Background: in a small air cylinder, this part turns air pressure into push on a rod and supports the rod's inner end. The datum is the rod's shoulder; "behind" is the air side. Sizes in mm.

- Bore: 18, plated aluminium, greased; 10 of travel.
- Rod: shoulder 7.7 across, then a steel collar 5.46 x 6.98. A 15 washer lands on the collar and may only nip this part.
- Seals: a U-cup 14 x 18 x 2.8 in the bore, an O-ring 5.5 x 1 on the collar.
- Port holes begin 7 behind the shoulder at home; the U-cup must stay at least 1 ahead of them.
- Spring: 13.5 outside, up to 14.2 with swelling and tolerance, ends level with the shoulder.
- Stop: a ring 14.7 to 17.3 across, 16 ahead of the shoulder at home.
- Loads: shoulder 98 N, stop 450 N, pressure 7 bar.
- 5 to 60 °C, 6,000 a year.

Bore, seal and collar must share one axis, so I turn this part from acetal bar and cut the outside, groove and hole in one chucking. Acetal also runs well in a greased bore.

The outside is 17.85 mm. Of its 0.15 mm of play, about 0.07 mm goes at 60 °C, so it does not bind. A skirt reaches 6 mm ahead of the shoulder and meets the stop after exactly 10 mm. With part of the head it makes a bearing 8 mm long. Its 14.6 mm well leaves even the largest spring 0.4 mm.

The head is 7 mm thick, 0.02 mm more than the collar, which gives the nip. The U-cup's groove is 14 mm across and 3.2 mm wide. A 1.5 mm land behind it keeps the seal ahead of the ports, and 2.3 mm of material remains between groove and well. The O-ring's recess is 7 mm across and squeezes the cord by 23 %.

The part in build123d (millimetres):

```python
"""Piston. z = 0 is the skirt's end"""

from math import isclose, radians, tan
from build123d import *

LEAD_IN = 0.3  # length of every chamfer along z
COLLAR_D = 5.5
BORE, PISTON_PLAY = 18, 0.15  # acetal takes up 0.07 of the play at 60 C
SEAL_LEAD = 20
SKIRT_L, HEAD_T, WELL_D, WELL_ROOT = 6, 7, 14.6, 0.3  # the skirt is the rear bearing and stops the stroke
GROOVE_D, GROOVE_W, GROOVE_ROOT, REAR_LAND = 14, 3.2, 0.2, 1.5  # JIS B 2401 groove P14
GLAND_D = 7
GLAND_L = 1.5
PISTON_D, PISTON_L = BORE - PISTON_PLAY, SKIRT_L + HEAD_T
GROOVE_Z = PISTON_L - REAR_LAND - GROOVE_W / 2


def slope(angle):
    return tan(radians(angle))


def half_section(*points):
    """A section of (radius, z) points, to revolve about z."""
    with BuildSketch(Plane.XZ) as section:
        with BuildLine():
            Polyline(*points, close=True)
        make_face()
    return section.sketch


def circles_at(part, z):
    """The closed edges at that height, smallest first."""
    return part.edges().filter_by(lambda e: e.is_closed and isclose(e.center().Z, z, abs_tol=1e-4)).sort_by(SortBy.LENGTH)


r, well, hole, gland, ease = PISTON_D / 2, WELL_D / 2, COLLAR_D / 2, GLAND_D / 2, LEAD_IN * slope(SEAL_LEAD)
with BuildPart() as piston:
    revolve(half_section((well, 0), (r - ease, 0), (r, LEAD_IN), (r, PISTON_L), (gland, PISTON_L), (gland, PISTON_L - GLAND_L),
                         (hole, PISTON_L - GLAND_L), (hole, SKIRT_L + LEAD_IN), (hole + ease, SKIRT_L), (well, SKIRT_L)), Axis.Z)
    chamfer(circles_at(piston, PISTON_L), LEAD_IN)
    fillet(circles_at(piston, SKIRT_L)[-1], WELL_ROOT)
    # Seal groove
    with BuildSketch(Plane.XZ):
        with Locations((GROOVE_D / 2, GROOVE_Z)):
            RectangleRounded(BORE - GROOVE_D, GROOVE_W, GROOVE_ROOT, align=(Align.MIN, Align.CENTER))
    revolve(axis=Axis.Z, mode=Mode.SUBTRACT)

result = piston.part
```
